- First reduction after a small motor: about 5.8:1.
- Motor pinion: 9 teeth, module 0.3, 20 degrees, profile shift +0.6, on a centre distance of 9 mm. It may sit 0.05 mm nearer.
- This wheel turns with an 11-tooth steel pinion of module 0.3, 20 degrees, profile shift +0.55, whose teeth are topped to 3.7 mm over a seat 1.0 mm long.
- Datum: the wheel's lower face. The next wheel turns 1.3 mm above it.
- A fixed shoulder stands 7.95 mm from this wheel's axis.
- The motor gives 9 mN m at stall and 19,500 rpm free.
- Greased, in a closed gear chamber. 50,000 a year.

The tooth force is only 9 mN m / 1.35 mm = 6.7 N, so brass is strong enough and needs no hardening. The blank is parted from bar, broached for its pinion, then hobbed on that same hole so the teeth run true to it.

Fifty-two teeth give 5.78:1. Unshifted, 9 and 52 teeth of module 0.3 would want 9.15 mm between centres. A profile shift of -1.15 draws the wheel in to suit 9 mm, with backlash left over for a motor that sits a little near. The tips come to 15.5 mm, which clears the shoulder by 0.2 mm.

The wheel is 1.0 mm thick, the full length of the seat, and leaves 0.3 mm under the next wheel. Its hole copies the pinion's topped teeth, 0.03 mm tight over the tips and slightly tight on the flanks, since brass yields to them. A lead-in on one side starts the press.

CAD program (CadQuery, mm):

```python
"""Gear wheel 1."""

import math
import cadquery as cq

LEAD_IN = 0.3


class Gear:
    def __init__(self, module, teeth, shift, topped=0):
        self.module, self.teeth, self.shift, self.topped = module, teeth, shift, topped


PRESSURE_ANGLE = 20
WHEEL_1 = Gear(0.3, 52, -1.15)
PINION_1 = Gear(0.3, 11, 0.55, 0.1)
BACKLASH = 0.05                       # modules, off each gear


class Fit:
    def __init__(self, tips, flank):
        self.tips, self.flank = tips, flank


IN_BRASS = Fit(0.03, 0.015)


class Stage:
    def __init__(self, pinion, wheel, seat_d, bore, seat_l, fit):
        self.pinion, self.wheel = pinion, wheel
        self.seat_d, self.bore, self.seat_l, self.fit = seat_d, bore, seat_l, fit


STAGE_1 = Stage(PINION_1, WHEEL_1, 3.7, 3, 1.0, IN_BRASS)


def polar(r, degrees):
    return r * math.cos(math.radians(degrees)), r * math.sin(math.radians(degrees))


def tip_d(gear):
    return gear.module * (gear.teeth + 2 + 2 * (gear.shift - gear.topped))


def root_d(gear):
    return gear.module * (gear.teeth - 2.5 + 2 * gear.shift)


def base_d(gear):
    return gear.module * gear.teeth * math.cos(math.radians(PRESSURE_ANGLE))


def half_tooth(gear, r):
    """Half the angle that a tooth takes up at radius r."""
    pressure, here = math.radians(PRESSURE_ANGLE), math.acos(min(base_d(gear) / 2 / r, 1))
    at_pitch = (math.pi / 2 + 2 * gear.shift * math.tan(pressure) - BACKLASH) / gear.teeth
    return math.degrees(at_pitch + math.tan(pressure) - pressure - math.tan(here) + here)


def gear_outline(gear):
    root, tip, pitch = root_d(gear) / 2, tip_d(gear) / 2, 360 / gear.teeth
    round_root = root + gear.module / 4
    foot = max(round_root, base_d(gear) / 2)
    middle = 0.6 * foot + 0.4 * tip
    outline = cq.Workplane("XY").moveTo(*polar(round_root, -half_tooth(gear, round_root)))
    for k in range(gear.teeth):
        point = lambda r, side: polar(r, k * pitch + side * half_tooth(gear, r))
        if foot > round_root:
            outline = outline.lineTo(*point(foot, -1))
        outline = (
            outline
            .threePointArc(point(middle, -1), point(tip, -1))
            .threePointArc(polar(tip, k * pitch), point(tip, 1))
            .threePointArc(point(middle, 1), point(foot, 1))
        )
        if foot > round_root:
            outline = outline.lineTo(*point(round_root, 1))
        outline = outline.threePointArc(polar(root, (k + 0.5) * pitch),
                                        polar(round_root, (k + 1) * pitch - half_tooth(gear, round_root)))
    return outline.close()


def toothed(teeth, flank):
    """Corners of a ring of teeth; flank: radius and half angle, from root to tip."""
    tooth = [(r, -a) for r, a in flank] + flank[::-1]
    return [polar(r, k * 360 / teeth + a) for k in range(teeth) for r, a in tooth]


def seat_hole(stage):
    """The broached hole in a wheel, tight on its pinion's topped teeth."""
    low, high = stage.bore / 2, (stage.seat_d - stage.fit.tips) / 2
    radii = [low + (high - low) * k / 3 for k in range(4)]
    flank = [(r, half_tooth(stage.pinion, r) - math.degrees(stage.fit.flank / r)) for r in radii]
    crest = [(high, share * flank[-1][1]) for share in (0.6, 0.2)]      # follows the round of the topped tips
    return toothed(stage.pinion.teeth, flank + crest)


def mouth(d, top, size=LEAD_IN):
    """The lead-in of a hole of diameter d, which runs down from the height top."""
    return cq.Workplane(obj=cq.Solid.makeCone(d / 2, d / 2 + size, size, pnt=cq.Vector(0, 0, top - size)))


stage = STAGE_1

wheel = gear_outline(stage.wheel).extrude(stage.seat_l)
seat = cq.Workplane("XY").polyline(seat_hole(stage)).close().extrude(stage.seat_l)

result = wheel.cut(seat).cut(mouth(stage.bore, stage.seat_l))
```
